Between motor and output of a robot's forearm drive turns a short shaft, in oil, at up to 500 rpm. From the outer face of its first ball bearing, the two bearings (bore 12, width 8) lie at 0 to 8 and 58 to 66 mm; a driven wheel with a 14 mm bore and a keyway for a 5 mm key sits at 9 to 24; and a ring gear of 140 teeth, module 1.25, lies at 38 to 54, its axis 98.1 mm away. The shaft passes 20.6 N m at peak, the mesh is set at assembly by shifting the bearings, and 300 are built a year. The second bearing comes on last, in its cover and together with the ring gear, and its outer ring has 0.3 mm of room behind it in its seat.

With 98.1 mm between the axes, the ring gear's mate has 17 teeth, about the fewest that a hob cuts at 20° without undercut. Its tip is only 23.75 across, so it is cut into the shaft itself. It is 18 wide, 1 mm more than the ring gear on each side.

16MnCr5 is turned, hobbed and case hardened, and the three seats are ground in one holding so that they run true. Next to the teeth the shaft is 17.5 on the wheel's side and 16 on the other, below their root of 18.1, and the hob runs out freely; the 17.5 step also stops the wheel. The wheel's seat is 14.02, a light press, with a key seat 3 deep. One journal is 12.01 and holds its bearing. The other is 11.99, so that the second bearing slides on with its cover; pressed on beforehand, it would bar the ring gear's way. It lies against the 16 mm shoulder, and when the shaft grows with heat, the outer ring slides into its 0.3 mm of room; 60 K add only 0.05 mm.

The sliding fit alone doesn't hold that bearing's inner ring. The teeth push one way while the shaft turns, so a ring with 0.01 mm of play creeps and wears the journal. It is therefore bonded there with retaining compound as it goes on. The cover alone leaves the ring 0.3 mm short of the shoulder, with no room behind it, so before the compound sets the shaft is pushed toward the cover, by its wheel and through the motor's opening, until the shoulder meets the ring; the 0.3 mm then stay free for the shaft to grow. If the cover is taken off later, the shaft comes out with it.

The wheel's seat is the thinnest part that carries the torque. At its peak that gives 16 x 20 600 / (π x 14³) = 38 MPa, without the notch of the key seat.

CAD program (build123d, mm):

```python
"""Countershaft, along X. The outer face of its first bearing lies at x = 64."""

import functools
import math
from dataclasses import dataclass
from build123d import *

X, Y, Z = Vector(1, 0, 0), Vector(0, 1, 0), Vector(0, 0, 1)
LEAD_IN = 0.5
BACKLASH, MOTOR_BACKLASH, SET_BACKLASH = 0.06, 0.01, 0.004


def polar(radius, angle):
    return radius * math.cos(math.radians(angle)), radius * math.sin(math.radians(angle))


@dataclass(frozen=True)
class Gear:
    module: float
    teeth: int
    start: float
    end: float
    backlash: float = BACKLASH

    @property
    def pitch_r(self):
        return self.module * self.teeth / 2

    @property
    def tip_r(self):
        return self.pitch_r + self.module


KEYS = {12: (4, 2.5, 1.8), 14: (5, 3, 2.3), 19: (6, 3.5, 2.8), 24: (8, 4, 3.3)}  # DIN 6885: width, depth in shaft, in hub
SLIM_KEY, STOUT_KEY = KEYS[12], KEYS[19]  # of other shafts; this one takes KEYS[14]
CASE_FACE = 122
WHEEL4 = Gear(0.8, 108, 78, 88, MOTOR_BACKLASH)
COUNTER_PINION = Gear(1.25, 17, 101, 119, SET_BACKLASH)
WHEEL_BORE = 39


def outline(corners):
    """A polygon through (u, v), rounded where a corner has a third number."""
    twice_area = sum(a[0] * b[1] - a[1] * b[0] for a, b in zip(corners, [*corners[1:], corners[0]]))
    with BuildSketch() as sketch:
        Polygon(*[c[:2] for c in corners][::1 if twice_area > 0 else -1], align=None)
        for corner in corners:
            if len(corner) > 2:
                fillet(sketch.vertices().sort_by_distance((*corner[:2], 0))[0], corner[2])
    return sketch.sketch


def stadium(u, v, length, width, angle=0):
    with BuildSketch() as sketch:
        with Locations((u, v)):
            SlotOverall(length, width, rotation=angle)
    return sketch.sketch


def turned(profile, axis=Z, centre=(0, 0, 0)):
    """A profile of (radius, station along the axis) revolved about an axis through centre."""
    radial = -Z if axis.X or axis.Y else X
    with BuildPart() as body:
        revolve(Plane(centre, x_dir=radial, z_dir=radial.cross(axis)) * outline(profile), Axis(centre, axis))
    return body.part


def stepped(outside, inside=(), edge=LEAD_IN):
    """A turned profile from lengths (diameter, from, to), outside and inside, with every proud edge chamfered."""
    def side(rows, way):
        points = []
        for k, (d, start, end) in enumerate(rows):
            before = way * (d - rows[k - 1][0]) / 2 if k else math.inf
            after = way * (d - rows[k + 1][0]) / 2 if k + 1 < len(rows) else math.inf
            r = d / 2
            points += [(r - way * edge, start), (r, start + edge)] if d and edge and before > edge else [(r, start)]
            points += [(r, end - edge), (r - way * edge, end)] if d and edge and after > edge else [(r, end)]
        return points
    return side(outside, 1) + side(inside or [(0, outside[0][1], outside[-1][2])], -1)[::-1]


@functools.cache
def tooth_gaps(gear):
    """The gaps of a 20 degree involute gear; a tooth is centred on the first axis."""
    base, root = gear.pitch_r * math.cos(math.radians(20)), gear.pitch_r - 1.25 * gear.module
    involute = lambda r: math.sqrt((r / base) ** 2 - 1) - math.acos(base / r)
    half_gap = lambda r: math.degrees((math.pi / 2 + gear.backlash) * gear.module / 2 / gear.pitch_r + involute(max(r, base)) - involute(gear.pitch_r))
    radii = [max(base, root), gear.pitch_r, gear.tip_r + 0.2]
    with BuildSketch() as gap:
        with BuildLine():
            for way in (1, -1):
                ThreePointArc(*[polar(r, way * half_gap(r)) for r in radii])
                if root < base:
                    Line(polar(root, way * half_gap(base)), polar(base, way * half_gap(base)))
            Line(polar(root, half_gap(root)), polar(root, -half_gap(root)))
            Line(polar(radii[2], half_gap(radii[2])), polar(radii[2], -half_gap(radii[2])))
        make_face()
    return [Rot(0, 0, 360 * (k + 0.5) / gear.teeth) * gap.face() for k in range(gear.teeth)]


def across(axis, station):
    """The plane square to an axis whose first direction is the next axis (X: Y, Y: Z, Z: X)."""
    return Plane(axis * station, x_dir=Y if axis.X else Z if axis.Y else X, z_dir=axis)


def cut_teeth(gear, axis):
    plane = across(axis, gear.start)
    add([Solid.extrude(plane * gap, axis * (gear.end - gear.start)) for gap in tooth_gaps(gear)], mode=Mode.SUBTRACT)


def key_place(axis, d, key, station):
    """The floor of a shaft's key seat: x along the shaft, z outward."""
    radial = across(axis, 0).x_dir
    return Plane(axis * station + radial * (d / 2 - key[1]), x_dir=axis, z_dir=radial)


def cut_key_seat(axis, d, key, station, length):
    extrude(key_place(axis, d, key, station) * stadium(0, 0, length, key[0]), key[1] + 1, mode=Mode.SUBTRACT)


COUNTERSHAFT_SEATS = JOURNAL_D, WHEEL_SEAT_D, FLOATING_D = 12.01, 14.02, 11.99  # on the last, the second bearing slides on and is bonded
COUNTERSHAFT = stepped([(JOURNAL_D, 64, 72), (WHEEL_SEAT_D, 72, WHEEL4.end), (17.5, WHEEL4.end, COUNTER_PINION.start), (2 * COUNTER_PINION.tip_r, COUNTER_PINION.start, COUNTER_PINION.end),
                        (16, COUNTER_PINION.end, CASE_FACE), (FLOATING_D, CASE_FACE, 130)], edge=0.3)
SHAFT_KEYS = {4: (X, 100, STOUT_KEY, 113.5, 18), 5: (Y, WHEEL_BORE, STOUT_KEY, 120.4, 16), 6: (X, 60, SLIM_KEY, 152, 14), "hypoid": (X, 12, SLIM_KEY, -88, 14), "counter": (X, 14, KEYS[14], 80.5, 12)}

with BuildPart() as shaft:
    add(turned(COUNTERSHAFT, X))
    cut_key_seat(*SHAFT_KEYS["counter"])
    cut_teeth(COUNTER_PINION, X)

result = shaft.part
```
